This cover closes a transceiver's underside, supports the circuit board, carries off 1 W, and shares the latch load of 125 N at x 38.2 with the body above. In mm, with x rearward from a plane 67.8 before the cage's stop tab and z up, it meets that body at z 4.3, is held by two M1.6 countersunk screws with 3.0 heads at (13.3, ±6.8), and hooks in at the rear on slopes outside y ±8.25 that rise from x 61.3, z 2.1 to x 62.7, z 2.8. An optical port centred on y 0, z 5.55 opens forward: it is up to 12.4 x 7.74 before its flange, 12.4 x 8.9 at the flange from x 10.5 to 11.7, and 8.3 x 4.9 behind that to x 19.95. The board's underside lies at z 3.65, latch arms 5.7 high and 0.5 thick slide 2.3 forward at y ±8.9, z 5.55, and step in to y ±8.2 between x 32.4 and x 34, the chips' heat comes down at x 49.25 over 4.5 x 8.5, the cage allows 18.35 in width and nothing below z 1.4 behind x 19.6, a label of 31.8 x 16.5 x 0.1 must not rub there, and 200,000 are needed a year.

The cover is thin, detailed and wanted in volume, which suits zinc die casting, plated with copper and nickel. All its features open up or down, so two plain mould halves make it, gated at the thick nose.

The floor is 0.8 thick, and 0.65 under the label's recess, which is 0.15 deep and so keeps the film below the surface. Four posts rise to z 3.65 and carry the board. A pedestal stops 0.75 below it, which squeezes a 1.0 thermal pad by a quarter.

The rear toes bear on the slopes when the front screws pull, and this levers the joint shut. They are cast 0.04 clear of the slopes to leave room for the plating, and have 0.15 of play lengthwise. The countersinks let the screw heads lie 0.1 below the surface. A tongue 0.65 thick runs on under the card.

CAD program (CadQuery, mm):

```python
"""Lower shell."""

import cadquery as cq

HALF, BOTTOM = 18.35 / 2, 1.4
FRONT, COLLAR, CHIN, NECK, REAR, TIP = 0.4, 4, 15.6, 17.1, 64.1, 72  # along x
SNOUT_HALF = 7.15  # the snout is the narrow front of the nose, inside the tab's collar
SEAM, EDGE_R = 4.3, 0.3
STOP = TIP - 4.2  # meets the cage's stop tab
SHOULDER = STOP - 29.6  # where the cage's latch flaps catch, to SFF-8661
SHOULDER_Y, SHOULDER_LEAD = 8.9, 0.7  # the shoulder's edge is bevelled, so that a flap lifted by the cam rides off it
HOOK_Y, HOOK_TIP, TOE_TIP, TOE_PLAY = 8.25, (61.3, 2.1), (62.7, 2.8), 0.15  # the rear joint of the shells
TOE_COAT = 0.04  # room for the plating on toe, hook and both faces of the seam
TONGUE_HALF, TONGUE_T = 6.7, 0.65
RECESSES, RECESS_DEPTH = [(19.2, 24.3, 8.6, 1.6), (26.3, 58.7, 8.55, 0.8)], 0.15  # from, to, half width, corner
SCREWS = [(13.3, -6.8), (13.3, 6.8)]
SCREW_D = 1.6
HEAD_D = 3
HEAD_SUNK = 0.1
FLOOR = 2.2
BAY_HALF = 7.05
PORT_HALF = 5.2
WALL = 1.2
BULKHEAD = (22.5, 25)
NARROW_HALF, BAY_X = 5.75, 43.3  # the bay is narrow beside the latch, and wide from here on
DRAFT, CORE_DRAFT, PLAY = 0.6, 2, 0.08  # PLAY is a side's
AXIS = 5.55  # height of the arms' middle and of the optical port
STRIP = 0.5
STROKE = 2.3  # draws the cams under the cage's flaps
ARM_Y = 8.9
ARM_H = 5.7
SUNK = 0.7
ARM_PLAY = 0.1
GROOVE_Y, POCKET_Y, RAMP_X = ARM_Y - STRIP / 2 - 0.15, ARM_Y - SUNK - STRIP / 2 - ARM_PLAY, 32.4
MATE, SETTING = 10.3, 0.25  # the ferrule's face; the port has this room each way for the jumper's length, and is bedded in epoxy
MOUTH_W = 12.7
MOUTH_H = 7.9
FLANGE_X = (0.2, 1.4)
FLANGE_W = 12.4
FLANGE_H = 8.9
SLEEVE_H = 4.9
SLOT_X, SLOT_HALF = (MATE + FLANGE_X[0] - SETTING, MATE + FLANGE_X[1] + SETTING), FLANGE_W / 2 + 0.2  # for the flange, in both shells
MT_L = 8
MT_SHORT = 4
RIBBON_L = 24
FIBRE_PITCH = 0.25
BOARD_Z = BOTTOM + 2.25
CARD_EDGE = STOP + 2.5
LIP_GAP = 0.25
POSTS = [(28, NARROW_HALF), (57.5, BAY_HALF)]
LENS_X = MATE + MT_L + RIBBON_L + MT_SHORT
MIRROR_X = 2
ARRAY_AT = (LENS_X + MIRROR_X, 4 * FIBRE_PITCH)
DIE_AT = (ARRAY_AT[0] + 1.25, 1.5)
PAD, PAD_SQUEEZED, PAD_X = (4.5, 8.5, 1), 0.75, DIE_AT[0] - 0.3  # PAD_X: the pad under dies and arrays


def block(x0, x1, y0, y1, z0, z1):
    return cq.Workplane().box(x1 - x0, y1 - y0, z1 - z0, centered=False).translate((x0, y0, z0))


def both_sides(shape):
    return shape.union(shape.mirror("XZ"))


def drafted(x0, x1, half, z0, z1, r=0.4, y=0, angle=CORE_DRAFT, end_r=0):
    """A block with round corners that narrows from z0 toward z1."""
    up = z1 > z0
    plane = cq.Plane(((x0 + x1) / 2, y, z0), (1, 0, 0), (0, 0, 1 if up else -1))
    body = (
        cq.Workplane(plane)
        .rect(x1 - x0, 2 * half)
        .extrude(abs(z1 - z0), taper=angle)
        .edges("not #Z")
        .fillet(r)
    )
    if end_r:
        body = body.faces(">Z" if up else "<Z").edges().fillet(end_r)
    return body


def rounded(points):
    """A sketch through (x, y) or (x, y, corner radius)."""
    outline = [p[:2] for p in points]
    s = cq.Sketch().polygon(outline + outline[:1])
    for x, y, r in (p for p in points if len(p) == 3):
        s = s.reset().vertices(cq.selectors.NearestToPointSelector((x, y, 0))).fillet(r)
    return s.reset()


def housing():
    """The outside up to the seam, with the grooves for the slider's arms."""
    low = AXIS - ARM_H / 2 - ARM_PLAY
    side = rounded([(COLLAR, 0), (CHIN, 0, 1), (NECK, BOTTOM, 1), (REAR, BOTTOM), (REAR, SEAM), (COLLAR, SEAM)])
    bevel = (
        cq.Workplane(origin=(0, 0, low))
        .polyline([(SHOULDER, SHOULDER_Y), (SHOULDER + SHOULDER_LEAD, HALF), (SHOULDER, HALF)])
        .close()
        .extrude(SEAM - low)
    )
    return (
        cq.Workplane("XZ")
        .placeSketch(side)
        .extrude(HALF, both=True)
        .edges()
        .filter(lambda e: abs(e.Center().y) > HALF - 0.01 and e.Center().z < BOTTOM + 0.1)
        .fillet(EDGE_R)
        .union(drafted(FRONT, COLLAR + 1, SNOUT_HALF, SEAM, 0, EDGE_R, angle=DRAFT))
        .cut(both_sides(block(COLLAR, SHOULDER, GROOVE_Y, HALF, low, SEAM)))
        .cut(both_sides(block(RAMP_X - STROKE - 0.3, SHOULDER, POCKET_Y, HALF, low, SEAM)))
        .cut(both_sides(bevel))
    )


def toe(play, coat=0):
    """The side outline of the lower shell. Plated, its toes bear on the hooks' slopes and have play only along them, so the screws lever the seam shut."""
    drop = play * (TOE_TIP[1] - HOOK_TIP[1]) / (TOE_TIP[0] - HOOK_TIP[0]) - coat
    heel, tip = HOOK_TIP[0] - play, TOE_TIP[0] - play
    return rounded([(0, -1), (heel, -1), (heel, HOOK_TIP[1] - drop, 0.4), (tip, TOE_TIP[1] - drop, 0.5), (tip, SEAM, 0.9), (0, SEAM)])


def rooms(z):
    """The rooms cored from the seam: port, flange slot, ferrule bay, and the board's bay out to z"""
    return [
        drafted(-1, MATE + 1, MOUTH_W / 2 + 0.1, SEAM, AXIS - MOUTH_H / 2, angle=1, end_r=0.3),
        drafted(*SLOT_X, SLOT_HALF, SEAM, AXIS - (FLANGE_H / 2 + PLAY), 0.3, angle=DRAFT),
        drafted(MATE, BULKHEAD[0], PORT_HALF, SEAM, AXIS - (SLEEVE_H / 2 + 0.15), 0.4, angle=1, end_r=0.3),
        drafted(BULKHEAD[1], BAY_X + 2, NARROW_HALF, SEAM, z, 0.6, end_r=0.4),
        drafted(BAY_X, REAR - WALL, BAY_HALF, SEAM, z, 0.6, end_r=0.4),
    ]


def posts(z0, z1):
    """The four ribs on a shell's walls; the board lies between those of both shells"""
    return [drafted(x - 1.5, x + 1.5, 0.8, z0, z1, y=side * (half - 0.3)) for x, half in POSTS for side in (-1, 1)]


def pedestal(x, z0, z1):
    """The seat of a thermal pad"""
    return drafted(x - PAD[0] / 2 - 0.1, x + PAD[0] / 2 + 0.1, PAD[1] / 2 + 0.1, z0, z1, 0.8)


shell = (
    cq.Workplane("XZ")
    .placeSketch(toe(TOE_PLAY, TOE_COAT))
    .extrude(HALF, both=True)
    .union(block(HOOK_TIP[0] - 1, REAR, PLAY - HOOK_Y, HOOK_Y - PLAY, 0, SEAM - 0.35))
    .intersect(housing())
    .union(drafted(REAR - 1, CARD_EDGE, TONGUE_HALF, BOTTOM + TONGUE_T, BOTTOM, 0.7))
)

# Rooms, way out for the card, room for the hooks' roots, ledges, pedestal under the optical chips
for room in rooms(FLOOR):
    shell = shell.cut(room)
shell = shell.cut(block(REAR - 2, REAR, -BAY_HALF, BAY_HALF, BOARD_Z - LIP_GAP, SEAM))
shell = shell.cut(both_sides(block(TOE_TIP[0] - TOE_PLAY, REAR, BAY_HALF - 0.2, HOOK_Y, FLOOR, SEAM)))
for post in posts(FLOOR, BOARD_Z):
    shell = shell.union(post)
shell = shell.union(pedestal(PAD_X, FLOOR, BOARD_Z - PAD_SQUEEZED))
for x0, x1, half, r in RECESSES:
    shell = shell.cut(drafted(x0, x1, half, BOTTOM, BOTTOM + RECESS_DEPTH, r))

underside = cq.Workplane(cq.Plane((0, 0, 0), (1, 0, 0), (0, 0, -1)))
result = (
    shell.copyWorkplane(underside)
    .pushPoints(SCREWS)
    .cskHole(SCREW_D + 0.2, HEAD_D + 2 * HEAD_SUNK, 90)
)
```
